The job: a link that guides a gripper's fingertip from the palm and keeps the finger from wobbling sideways. Measure along the link from the palm's pivot, and across from the mid-plane.

The palm is 24 thick and reaches 29 mm along between the link's sides. At the pivot it has a round boss on each face, 15 across, out to 14.3. A fixed 5 mm stub pin in each boss reaches out to 19.6, and the link turns on both. At 57.2 along sits the fingertip, 14.4 thick, with bushes for a 5 mm pin that must be fast in the link.

Two springs in the palm push the link with up to 83 N mm each. Each ends in a 1 mm wire parallel to the pivot, 5.0 behind it, reaching out to 17.0. The link has to slide on over wires and palm from the fingertip's side; the stub pins go in afterwards. Pull along the link: up to 670 N. Two per gripper, 6,000 a year.

To resist wobble, the link straddles the palm and turns on two eyes with 29 mm between them. The eyes' inner faces stand at 14.5, so they clear the bosses by 0.2. Past the bosses the legs step in to 12.5, half a millimetre off the palm, and join at 34.5 along. The end narrows to 24 and has a fork of 14.8 for the fingertip.

It is milled from 7075-T6 plate. Load hardly matters: 335 N a leg on the 5.1 x 6 mm left beside the eye's bore is 11 MPa. The legs' thickness serves stiffness.

The eyes are bored to 6 for thin plain bushes: 335 N on 5 x 5 mm is 13 MPa, fine for a slow swing. At the fingertip the hole is reamed to 4.98, so its pin sits fast.

Grooves 1.5 wide in the eyes' inner faces are open toward the back, so they slide over the spring wires as the link goes on. Each leg also has two 2.5 mm holes.

The part in build123d (millimetres):

```python
"""Inner link. A fork that straddles the palm, and narrows to a second fork for the fingertip."""

import math
from build123d import *

TIGHT = {3: 2.99, 4: 3.98, 5: 4.98, 6: 5.98}  # reamers for pressed m6 pins
REAM_LEAD_IN = 0.3
PALM_T = 24
PALM_BOSS_Y = 14.3
INNER_LINK = Vector(37.2, 43.45)
LINK_W = 12
LINK_T = 24
TIP_T = 14.4
SIDE_PLAY = 0.2
PIVOT_D = 5
EYE_BUSH = (6, 5)
SPRING_HOLE = 1.5
SPRING_GROOVE = 2
DOWN = (Align.CENTER, Align.CENTER, Align.MAX)
CUT, FLIP = Mode.SUBTRACT, Rot(180, 0, 0)


def outline(points, plane=Plane.XY):
    """A closed sketch through points (u, v); a third number rounds that corner, or chamfers it if negative."""
    with BuildSketch(plane) as sketch:
        with BuildLine():
            Polyline([p[:2] for p in points], close=True)
        make_face()
        for u, v, size in (p for p in points if len(p) == 3):
            (fillet if size > 0 else chamfer)(sketch.vertices().sort_by_distance((u, v, 0))[0], abs(size))
    return sketch.sketch


def drill(places, d, depth):
    with Locations(*places):
        Cylinder(d / 2, depth, align=DOWN, mode=CUT)


def lead_in(places, d):
    with Locations(*places):
        Cone(d / 2 - REAM_LEAD_IN, d / 2 + REAM_LEAD_IN, 2 * REAM_LEAD_IN, align=DOWN, mode=CUT)


def both_faces(places, thickness):
    """The two mouths of through holes, from their middles."""
    return [p * side * Pos(0, 0, thickness / 2) for p in places for side in (Pos(), FLIP)]


def fork(root, eye, width, r=2.2):
    """A slot through a link, from its round-cornered root out past an eye, where its mouth is flared."""
    way, half = math.copysign(1, eye - root), width / 2
    mouth = eye + way * (LINK_W / 2 - 1.5)
    side = [(root, half, r), (mouth, half), (mouth + way * 3, half + 1)]
    extrude(outline(side + [(x, -z, *rest) for x, z, *rest in side[::-1]], Plane.XZ), LINK_W, both=True, mode=CUT)


LEG_OUT, LEG_MID, LEG_HOLES, GROOVE_FLOOR = 19.6, 17.1, (18, 27), -4.3

length, boss, leg = INNER_LINK.length, PALM_BOSS_Y + SIDE_PLAY, PALM_T / 2 + 0.5
side = [
    (34.5, leg, 3), (11, leg, 2), (8.5, boss, 2.2), (-LINK_W, boss), (-LINK_W, LEG_OUT), (8, LEG_OUT, 2), (11, LEG_MID, 2.2),
    (36.5, LEG_MID, 3), (41, LINK_T / 2, 3), (length + LINK_W, LINK_T / 2),
]
with BuildPart() as link:
    with BuildSketch():
        SlotCenterPoint((length / 2, 0), (length, 0), LINK_W)
    extrude(amount=LEG_OUT, both=True)
    extrude(outline(side + [(x, -z, *rest) for x, z, *rest in side[::-1]], Plane.XZ), LINK_W, both=True, mode=Mode.INTERSECT)
    fork(length - 11, length, TIP_T + 2 * SIDE_PLAY)
    for x, d, thickness in ((0, EYE_BUSH[0], 2 * LEG_OUT), (length, TIGHT[PIVOT_D], LINK_T)):
        drill([Pos(x, 0, LEG_OUT)], d, 2 * LEG_OUT)
        lead_in(both_faces([Pos(x, 0)], thickness), d)
    for place in (Pos(0, 0, LEG_OUT), FLIP * Pos(0, 0, LEG_OUT)):
        drill([place * Pos(x, 0) for x in LEG_HOLES], 2.5, 8)
    with BuildSketch(Plane.YZ.offset(GROOVE_FLOOR)):  # grooves in the eyes' inner faces slide over the springs' legs
        SlotCenterToCenter(2 * (boss + SPRING_GROOVE), SPRING_HOLE, rotation=90)
    extrude(amount=-LINK_W, mode=CUT)

result = link.part
```
